This table joins a palletizing robot's turning unit to its four legs; 500 are needed a year, for dusty halls. From the centre of its top face, X ahead and Z up, it carries a reducer 388 mm across, which stands on a 330 mm face with a 160 mm spigot 5 mm long, twelve M16 screws on a 260 mm circle, a 90 mm cable passage and a grease inlet from below at (100, 0), while each leg takes four M16 screws from above, 335 and 470 mm out along a diagonal and 36 mm either side of it. A 35 mm stop bar lies along Y at X −315, Z 19, its supports 500 mm apart and each loaded with 130 kN along the bar, and its sliding block is 55 mm wide and reaches 12 mm below the top; a 10 mm gauge pin enters at (−230, 130), a 140 by 80 mm battery box hangs below (0, −245) from two M5 screws 154 mm apart along X, and tilt reaches 30 kN m in an emergency stop.

Tilt has to travel from the middle to the legs, so I put the metal on the diagonals. The table is ductile iron, sand-cast flat with its pockets up. It is 810 mm square with cut corners, and 60 mm thick between machined faces. Pockets from below thin it to 24 mm between the diagonals and leave beams about 160 mm wide. If one diagonal took all 30 kN m, each of its legs would see 30/0.805 = 37 kN.

Only the reducer's seat, the hub and the four leg pads are faced; the rest stays as cast. Counterbores sink the leg screws below the top.

The bar's supports are cast on as lugs, 60 mm wide and 50 mm thick. 130 kN acting 21 mm above the cast skin bends their roots with about 110 MPa. A trough between them, its floor 14 mm below the top face, clears the block by 2 mm and keeps it upright. Its inner edge overlaps the pocket beside it by 10 mm and leaves only about 12 mm of iron there; the lugs stand on the diagonal beams, so the stop's load goes past this thin line. Two 40 mm holes take lifting eyes.

The model, in CadQuery:

```python
"""Pedestal table. Z = 0 is its machined underside; the top face, from which the brief counts, lies at Z = 60."""

import math
import cadquery as cq

TABLE_T = 60
DRAFT, HOLE_DRAFT = 1.2, -2  # degrees
STOCK, BLEND, LEAD = 3, 3, 0.8  # machining stock, fillet round a pad, lead-in chamfer
EDGE_BREAK = 0.4
SEAT_PLAY = 0.08
CLEAR = {16: 17.5}
COUNTERBORE = {16: 26}
GAUGE_D = 10
J1_GAUGE = (-230, 130)
STOP_R = 315
STOP_BAR_HOLE = 35.5
STOP_BAR_H = 19
STOP_SPAN = 500
STOP_LUG = (60, 50, 45)
TROUGH_W = 70
TROUGH_DEPTH = 14
J1_CARRIER, J1_OUT_CIRCLE, J1_OUT_SCREWS, J1_BORE = 330, 260, 12, 90
CARRIER_SPIGOT = 160
GREASE_WAY = (100, 0)  # through the carrier
LEG_ANGLES = (45, 135, 225, 315)
LEG_SCREWS = [(x, y) for x in (335, 470) for y in (-36, 36)]
TABLE_W, TABLE_CORNER, LIFTING_HOLE, LIFTING_Y = 810, 95, 40, (-320, 320)


def polar(r, angle):
    return r * math.cos(math.radians(angle)), r * math.sin(math.radians(angle))


def outline(points, r):
    """A polygon with rounded corners."""
    wire = cq.Wire.makePolygon([cq.Vector(x, y) for x, y in points], close=True)
    return cq.Sketch().face(wire).vertices().fillet(r)


def block(w, h, r):
    return cq.Sketch().rect(w, h).vertices().fillet(r)


def tapered(sketch, start, end, draft=DRAFT):
    """A sketch drawn out with foundry draft from one height to another."""
    return cq.Workplane("XY", origin=(0, 0, start)).placeSketch(sketch).extrude(end - start, taper=draft)


def revolved(points):
    """A body of revolution about Z from its half section (diameter, z)."""
    return cq.Workplane("XZ").polyline([(d / 2, z) for d, z in points]).close().revolve(360, (0, 0, 0), (0, 1, 0))


def disc(r, start, end, draft=DRAFT):
    """A round pad or hole with foundry draft."""
    far = r - abs(end - start) * math.tan(math.radians(draft))
    return revolved([(0, start), (2 * r, start), (2 * far, end), (0, end)])


def drill_point(d):
    return d / 2 / math.tan(math.radians(59))


def piloted(d, depth, core, floor):
    """A blind hole down from Z = 0, with the deeper drill that goes before a tap or a reamer."""
    above = STOCK + 1
    return revolved([(0, -floor - drill_point(core)), (core, -floor), (core, -depth), (d, -depth), (d, above), (0, above)])


def reamed(d, depth):
    return piloted(d, depth, d - 0.2, depth + 2)


def tapped(d, depth, pitch):
    return piloted(d, depth, d - pitch, depth + 3 * pitch)


def upward(tool):
    return tool.rotate((0, 0, 0), (1, 0, 0), 180)


TABLE_SCREWS = [polar(math.hypot(x, y), angle + math.degrees(math.atan2(y, x))) for angle in LEG_ANGLES for x, y in LEG_SCREWS]
TABLE_PARTING = TABLE_T - TROUGH_DEPTH - 2
STOP_BAR_L, STOP_LUG_Y = STOP_SPAN + 2 * STOP_LUG[1], [way * (STOP_SPAN + STOP_LUG[1]) / 2 for way in (-1, 1)]
POCKET_H, TABLE_HUB_R = TABLE_T - 26, 148
BATTERY_Y, BATTERY_SCREWS = -245, (-77, 77)
SLAB_Z0, SLAB_Z1 = 2, TABLE_T - 2

# A square slab with its corners cut, pocketed from below between its diagonals.
a, b = TABLE_W / 2, TABLE_W / 2 - TABLE_CORNER
slab = outline([(a, -b), (a, b), (b, a), (-b, a), (-a, b), (-a, -b), (-b, -a), (b, -a)], 20)
table = tapered(slab, TABLE_PARTING, SLAB_Z1).faces(">Z").edges().fillet(5)
table = table.union(tapered(slab, TABLE_PARTING, SLAB_Z0))

# pads, with their machining stock
table = table.union(disc(J1_CARRIER / 2 + 10, TABLE_T - 4, TABLE_T + STOCK))
table = table.union(disc(TABLE_HUB_R, 4, -STOCK))
leg_pad = tapered(block(210, 124, 10), 4, -STOCK).translate((395, 0, 0))
for angle in LEG_ANGLES:
    table = table.union(leg_pad.rotate((0, 0, 0), (0, 0, 1), angle))

# lugs for the J1 stop, still in one bar
width, _, height = STOP_LUG
bar = tapered(block(width, STOP_BAR_L, 12), TABLE_T - 4, TABLE_T + height).faces(">Z").edges().fillet(4)
table = table.union(bar.translate((-STOP_R, 0, 0)))

# fillets round the feet of the pads and the bar
skins = table.faces("|Z").filter(lambda f: min(abs(f.Center().z - SLAB_Z0), abs(f.Center().z - SLAB_Z1)) < 0.01)
feet = [edge for face in skins.vals() for wire in face.innerWires() for edge in wire.Edges()]
table = table.newObject(feet).fillet(BLEND)

# pockets, and holes for two lifting eyes
for angle, end in ((0, 375), (90, 375), (180, 290), (270, 375)):
    pocket = outline([(185, -70), (end, 115 - end), (end, end - 115), (185, 70)], 25)
    pocket = tapered(pocket, -STOCK, POCKET_H).faces(">Z").edges().fillet(10)
    table = table.cut(pocket.rotate((0, 0, 0), (0, 0, 1), angle))
for y in LIFTING_Y:
    for z in (20, TABLE_T):
        table = table.cut(disc(LIFTING_HOLE / 2, TABLE_PARTING, z, HOLE_DRAFT).translate((0, y, 0)))

# trough for the J1 stop
trough = tapered(block(TROUGH_W, STOP_SPAN, 4), TABLE_T - TROUGH_DEPTH, TABLE_T + height + 1, -DRAFT)
trough = trough.faces("<Z").edges().fillet(BLEND)
table = table.cut(trough.translate((-STOP_R, 0, 0)))

# machined faces
table = table.cut(cq.Workplane("XY", origin=(0, 0, TABLE_T)).circle(J1_CARRIER / 2 + 15).extrude(STOCK + 1))
table = table.cut(cq.Workplane("XY").rect(TABLE_W, TABLE_W).extrude(-STOCK - 1))

# the chamfer round the hub
rim = round(2 * (TABLE_HUB_R - 4 * math.tan(math.radians(DRAFT))), 1)
table = table.cut(revolved([(rim + EDGE_BREAK, 1.5 * EDGE_BREAK), (rim + EDGE_BREAK, -EDGE_BREAK), (rim - 4 * EDGE_BREAK, -EDGE_BREAK)]))

# carrier seat and bore, each with its lead-in
seat, seat_z = CARRIER_SPIGOT + SEAT_PLAY, TABLE_T - 6
table = table.cut(revolved([
    (0, TABLE_T), (seat + 2 * LEAD, TABLE_T), (seat, TABLE_T - LEAD), (seat, seat_z),
    (J1_BORE + 2 * LEAD, seat_z), (J1_BORE, seat_z - LEAD),
    (J1_BORE, EDGE_BREAK), (J1_BORE + 2 * EDGE_BREAK, 0), (0, 0),
]))

# carrier screws, grease way and leg screws
table = (
    table.copyWorkplane(cq.Workplane("XY", origin=(0, 0, TABLE_T)))
    .polarArray(J1_OUT_CIRCLE / 2, 180 / J1_OUT_SCREWS, 360, J1_OUT_SCREWS)
    .hole(CLEAR[16])
    .pushPoints([GREASE_WAY])
    .hole(8)
    .pushPoints(TABLE_SCREWS)
    .cboreHole(CLEAR[16], COUNTERBORE[16], 20)
)
table = (
    table.edges("%CIRCLE")
    .filter(lambda e: abs(e.radius() - COUNTERBORE[16] / 2) < 0.01 and abs(e.Center().z - SLAB_Z1) < 0.01)
    .chamfer(EDGE_BREAK)
)

# M10 x 1 for a taper nipple (DIN 71412) or plug (DIN 906), which seals in the thread
table = table.cut(upward(tapped(10, 11, 1)).translate((*GREASE_WAY, 0)))
table = table.cut(reamed(GAUGE_D, 16).translate((*J1_GAUGE, TABLE_T - 2)))

# battery screws, stop bar and its set screws
for x in BATTERY_SCREWS:
    table = table.cut(upward(tapped(5, 11, 0.8)).translate((x, BATTERY_Y, POCKET_H)))
stop_axis = cq.Workplane("XZ", origin=(-STOP_R, 0, TABLE_T + STOP_BAR_H))
table = table.cut(stop_axis.circle(STOP_BAR_HOLE / 2).extrude(STOP_BAR_L / 2 + STOCK + 1, both=True))
for y in STOP_LUG_Y:
    table = table.cut(tapped(6, 12, 1).translate((-STOP_R, y, TABLE_T + height)))

result = table
```
